This frame of a pneumatic gripper (400 a year, under 2 kg) hangs from a robot on four 1/2-13 screws at 115 x 53 mm and two 3/8 inch dowels 115 mm apart along x. From the centre of its underside, jaws filling 41.3 x 35 mm slide along x on a cover plate with six M6 screws (x = 0, ±66.5; y = ±29.4) and two 5 mm dowels at ±(33, 29.4); above them a 63.25 x 8 mm piston strokes 18 mm on a 16 mm rod with a 24 x 6 mm bush, under a cap with a 4.6 mm rim and a 2 5/8 inch spiral ring. Air at 7 bar enters by two 1/8 NPT fittings, 27 mm apart in front, where a 9.5 x 2.2 mm switch target passes out at x = 40 ± 8.1, below M3-mounted switch brackets; grease enters behind.

The mass limit points to aluminium, and 6061-T6 takes a hard coat on which the piston seal can run without a liner. At 400 a year it is milled from plate, since a casting would need the same bore, channel and ports machined.

The open channel leaves side walls 17.45 mm thick, enough to take M6 threads from below, 16 mm deep. A 9.6 mm floor parts channel and cylinder and holds the bush and the rod seal.

From the top, the bore steps from 66.7 to 65.3 and 63.5 mm by 30° cones, so the seals pass the ring groove untouched and are squeezed only at their own seats.

The ports stand 30.5 mm off centre. On the centre line the cylinder wall is 6.35 mm, and each port is drilled 13.5 mm deep. Slanted 2.5 mm ducts lead from them to an undercut at the cap and a well in the floor. The target's window is 28 mm long, 1.1 mm more than it needs at each end.

The model, in build123d:

```python
"""Body."""

from math import cos, radians, sin, tan
from build123d import *

EDGE = 0.4  # edge break
LEAD_IN = 0.5
SEAL_LEAD_ANGLE = 30  # of the cones that squeeze an O-ring on its way in
SEAL_LEAD = tan(radians(SEAL_LEAD_ANGLE))
DRILL_POINT, JIG_POINT = 140, 118  # carbide drills, and the steel drills of the jig
PRESS = 0.02  # interference of the pressed pins
M3 = (3, 0.5, 2.5)
M6 = (6, 1, 5)
UNC_1_2 = (12.7, 25.4 / 13, 10.8)  # 1/2-13 UNC
UNF_1_4 = (6.35, 25.4 / 28, 5.5)  # 1/4-28 UNF, the thread of a grease fitting
NPT_1_8 = (10.3, 25.4 / 27, 8.7)  # 1/8-27 NPT, drawn parallel
BODY_L, BODY_W, BODY_H, BODY_CORNER = 152.4, 76.2, 81, 6
CHANNEL_W, CHANNEL_H = 41.3, 35
BUSH_SEAT_D, BUSH_Z = 24, CHANNEL_H + 6.1  # the rod's bush is pressed in from the channel, up to this shoulder
ROD_GLAND_D, ROD_GLAND_W = 19.4, 2.5  # open toward the bush, which shuts the rod seal in
ROD_WAY_D, FLOOR_Z = 16.5, BUSH_Z + ROD_GLAND_W + 1  # the lip above the seal clears the rod; its top is the cylinder's floor
BORE_D = 63.5  # honed, and polished to Ra 0.4 after coating
BORE_MOUTH = 65.1  # the piston seal's lead-in
RECESS_D = 66.7  # both seals pass it and the ring groove without touching
RING_GROOVE_D, RING_GROOVE_W, RING_LAND = 70.6, 2.2, 2.7  # for a 2 5/8 inch internal spiral retaining ring
RING_GROOVE_Z = BODY_H - RING_LAND - RING_GROOVE_W
SEAT_D, SEAT_MOUTH = 65.3, 66.6  # the cap seal's bore; the cone above it leads the seal in and stops the cap
CONE_Z = RING_GROOVE_Z - (SEAT_MOUTH - SEAT_D) / 2 / SEAL_LEAD
GALLERY_D, GALLERY_Z = 70, BODY_H - 11.5  # an undercut as wide as the ring groove takes the upper duct, clear of both seals
WELL_D, WELL_DEPTH, WELL_AT = 16, 4.4, (-19.4, -12.7)  # a well in the floor takes the lower duct, under the bore's end
MOUNT_X, MOUNT_Y, MOUNT_SINK = 115, 53, 16.7
MOUNT_THREAD, MOUNT_DRILL = 22, 28
LOCATE_D, LOCATE_SINK = 9.56, 11.3  # slip fit for 3/8 inch dowels
LOCATE_DEPTH, LOCATE_CORE, LOCATE_DRILL = 13, 8.7, 15
MOUNT_AT = [(sx * MOUNT_X / 2, sy * MOUNT_Y / 2) for sx, sy in ((1, 1), (1, -1), (-1, -1), (-1, 1))]
LOCATE_AT = [(MOUNT_X / 2, 0), (-MOUNT_X / 2, 0)]
PORT_X, PORT_ZS = -30.5, (BODY_H - 8, BODY_H - 35)  # the upper port opens, the lower one closes
PORT_THREAD, PORT_DRILL, PORT_SINK = 12, 13.5, 11  # a standard 1/8-27 NPT tap reaches gauge size at this depth
DUCT_D, DUCT_START, DUCT_LS = 2.5, 6.5, (11.8, 17.5)  # slanted drillings from the ports to gallery and well
DUCT_SWING, DUCT_DIP = 17, 14
TRACK_X, TRACK_Z, TRACK_W, TRACK_DEPTH = 4, 8.4, 6.4, 0.6  # sensor bracket track, from the centre of its round end
SENSOR_MID = 40  # middle of the target's travel
BRACKET_SCREW_OUT = 20.2
BRACKET_HOLES, BRACKET_HOLE_PITCH = 3, 4
BRACKET_HOLE_XS = sorted(SENSOR_MID + s * (BRACKET_SCREW_OUT - k * BRACKET_HOLE_PITCH) for s in (1, -1) for k in range(BRACKET_HOLES))
BRACKET_THREAD, BRACKET_DRILL = 9, 10.5  # from the front face
WINDOW_L, WINDOW_H = 28, 2.8  # the target's way through the front wall
GREASE_X, GREASE_Z, GREASE_SINK = -52, 6.6, 7.1
GREASE_THREAD = 11
GREASE_DRILL = 14
GREASE_WAY_D, GREASE_WAY_AT = 3, (GREASE_X, BODY_W / 2 - 12.5)  # from behind the plug down to the plate's groove
WALL_T = (BODY_W - CHANNEL_W) / 2
WALL_Y = (BODY_W - WALL_T) / 2
PLATE_SCREW_X, PLATE_DOWEL_X = 66.5, 33
PLATE_SCREW_AT = [(k * s * PLATE_SCREW_X, s * WALL_Y) for s in (1, -1) for k in (-1, 0, 1)]
PLATE_DOWEL_AT = [(s * PLATE_DOWEL_X, s * WALL_Y) for s in (1, -1)]
PLATE_THREAD, PLATE_DRILL = 16, 19
DOWEL_D = 5
DOWEL_DEPTH = 10.5
DOWEL_DRILL = 12
DOWEL_SEAT_D = DOWEL_D - PRESS
ON_BASE = (Align.CENTER, Align.CENTER, Align.MIN)
HANGING = (Align.CENTER, Align.CENTER, Align.MAX)
UNDERSIDE = Plane(origin=(0, 0, 0), x_dir=(1, 0, 0), z_dir=(0, 0, -1))


def point_length(d, point=DRILL_POINT):
    """Length of a drill's point."""
    return d / 2 / tan(radians(point / 2))


def turned(outline):
    """A solid of revolution about Z from (radius, z) corners."""
    with BuildPart(mode=Mode.PRIVATE) as solid:
        with BuildSketch(Plane.XZ):
            Polygon(*outline, align=None)
        revolve(axis=Axis.Z)
    return solid.part


def drilled_hole(d, depth, point=DRILL_POINT):
    """A plain hole with its drilled end, from z = 0 downward."""
    return turned([(0, 0), (d / 2, 0), (d / 2, -depth), (0, -depth - point_length(d, point))])


def blind_hole(d, depth, core_d, core_depth, sink_d, point=DRILL_POINT):
    """A countersunk, tapped or reamed hole with its drilled end, from z = 0 downward."""
    return turned([(0, 0), (sink_d / 2, 0), (d / 2, (d - sink_d) / 2), (d / 2, -depth), (core_d / 2, -depth),
                   (core_d / 2, -core_depth), (0, -core_depth - point_length(core_d, point))])


def tapped_hole(thread, depth, core_depth, sink_d=None, point=DRILL_POINT):
    return blind_hole(thread[0], depth, thread[2], core_depth, sink_d or thread[0] + LEAD_IN, point)


def reamed_hole(d, depth, core_depth):
    return blind_hole(d, depth, pilot_drill(d), core_depth, d + 2 * LEAD_IN)


def pilot_drill(d):
    """The drill that goes before a reamer."""
    return round(d - 0.2, 1)


def bevelled_outline(corner):
    """The outline of body and plate, clockwise."""
    x, y = BODY_L / 2, BODY_W / 2
    half = [(-x + corner, y), (x - corner, y), (x, y - corner), (x, -y + corner)]
    return half + [(-a, -b) for a, b in half]


def ducts():
    """Start, direction and length of the drilling from each port to its end of the cylinder."""
    swing, dip = radians(DUCT_SWING), radians(DUCT_DIP)
    way = Vector(sin(swing) * cos(dip), cos(swing) * cos(dip), -sin(dip))
    return [(Vector(PORT_X, -BODY_W / 2 + DUCT_START, z), way, length) for z, length in zip(PORT_ZS, DUCT_LS)]


top = Plane.XY.offset(BODY_H)
front = Plane.XZ.offset(BODY_W / 2)
back = Plane(origin=(GREASE_X, BODY_W / 2, GREASE_Z), z_dir=(0, 1, 0))
gland_top, gallery_top, ring_top = BUSH_Z + ROD_GLAND_W, GALLERY_Z + RING_GROOVE_W, BODY_H - RING_LAND
cylinder = turned([
    (0, CHANNEL_H), (BUSH_SEAT_D / 2 + LEAD_IN, CHANNEL_H), (BUSH_SEAT_D / 2, CHANNEL_H + LEAD_IN), (BUSH_SEAT_D / 2, BUSH_Z),
    (ROD_GLAND_D / 2 + EDGE, BUSH_Z), (ROD_GLAND_D / 2, BUSH_Z + EDGE), (ROD_GLAND_D / 2, gland_top), (ROD_WAY_D / 2, gland_top),
    (ROD_WAY_D / 2, FLOOR_Z), (BORE_D / 2, FLOOR_Z), (BORE_D / 2, GALLERY_Z - (BORE_MOUTH - BORE_D) / 2 / SEAL_LEAD), (BORE_MOUTH / 2, GALLERY_Z),
    (GALLERY_D / 2, GALLERY_Z), (GALLERY_D / 2, gallery_top), (SEAT_D / 2, gallery_top), (SEAT_D / 2, CONE_Z), (SEAT_MOUTH / 2, RING_GROOVE_Z),
    (RING_GROOVE_D / 2, RING_GROOVE_Z), (RING_GROOVE_D / 2, ring_top), (RECESS_D / 2, ring_top),
    (RECESS_D / 2, BODY_H - LEAD_IN), (RECESS_D / 2 + LEAD_IN, BODY_H), (0, BODY_H)])
mount = tapped_hole(UNC_1_2, MOUNT_THREAD, MOUNT_DRILL, MOUNT_SINK)
locate = blind_hole(LOCATE_D, LOCATE_DEPTH, LOCATE_CORE, LOCATE_DRILL, LOCATE_SINK)
plate_screw = tapped_hole(M6, PLATE_THREAD, PLATE_DRILL)
plate_dowel = reamed_hole(DOWEL_SEAT_D, DOWEL_DEPTH, DOWEL_DRILL)
port = tapped_hole(NPT_1_8, PORT_THREAD, PORT_DRILL, PORT_SINK)
bracket_screw = tapped_hole(M3, BRACKET_THREAD - TRACK_DEPTH, BRACKET_DRILL - TRACK_DEPTH)
air_ducts = [(Plane(origin=start, z_dir=-way), drilled_hole(DUCT_D, length, JIG_POINT)) for start, way, length in ducts()]
grease_port = tapped_hole(UNF_1_4, GREASE_THREAD, GREASE_DRILL, GREASE_SINK, JIG_POINT)
grease_way = drilled_hole(GREASE_WAY_D, GREASE_Z)
with BuildPart() as body:
    with BuildSketch():
        Polygon(*bevelled_outline(BODY_CORNER)[::-1], align=None)
    extrude(amount=BODY_H)
    chamfer(body.edges().group_by(Axis.Z)[-1], EDGE)
    # Jaw channel, with a lead-in along its mouth, and the target's window
    with BuildSketch(Plane.YZ):
        w = CHANNEL_W / 2
        Polygon((-w - LEAD_IN, 0), (w + LEAD_IN, 0), (w, LEAD_IN), (w, CHANNEL_H), (-w, CHANNEL_H), (-w, LEAD_IN), align=None)
    extrude(amount=BODY_L / 2, both=True, mode=Mode.SUBTRACT)
    with Locations((SENSOR_MID, -WALL_Y, 0)):
        Box(WINDOW_L, WALL_T + 2, WINDOW_H, align=ON_BASE, mode=Mode.SUBTRACT)
    # Bush seat, rod gland, cylinder, air gallery, cap seat and ring groove
    add(cylinder, mode=Mode.SUBTRACT)
    with Locations((*WELL_AT, FLOOR_Z)):
        Cylinder(WELL_D / 2, WELL_DEPTH, align=HANGING, mode=Mode.SUBTRACT)
    # Robot side
    with Locations(top):
        with Locations(*MOUNT_AT):
            add(mount, mode=Mode.SUBTRACT)
        with Locations(*LOCATE_AT):
            add(locate, mode=Mode.SUBTRACT)
    # Plate side
    with Locations(UNDERSIDE):
        with Locations(*[(x, -y) for x, y in PLATE_SCREW_AT]):
            add(plate_screw, mode=Mode.SUBTRACT)
        with Locations(*[(x, -y) for x, y in PLATE_DOWEL_AT]):
            add(plate_dowel, mode=Mode.SUBTRACT)
    # Ports and their ducts
    with Locations(front):
        with Locations(*[(PORT_X, z) for z in PORT_ZS]):
            add(port, mode=Mode.SUBTRACT)
    for place, duct in air_ducts:
        with Locations(place):
            add(duct, mode=Mode.SUBTRACT)
    # Bracket track, which runs out at the right end
    with BuildSketch(front):
        with Locations(((TRACK_X + BODY_L / 2) / 2, TRACK_Z)):
            SlotCenterToCenter(BODY_L / 2 - TRACK_X, TRACK_W)
    extrude(amount=-TRACK_DEPTH, mode=Mode.SUBTRACT)
    with Locations(front.offset(-TRACK_DEPTH)):
        with Locations(*[(x, TRACK_Z) for x in BRACKET_HOLE_XS]):
            add(bracket_screw, mode=Mode.SUBTRACT)
    # Grease port, blind, and its way down to the plate
    with Locations(back):
        add(grease_port, mode=Mode.SUBTRACT)
    with Locations(Plane(origin=GREASE_WAY_AT, z_dir=(0, 0, -1))):
        add(grease_way, mode=Mode.SUBTRACT)

result = body.part
```
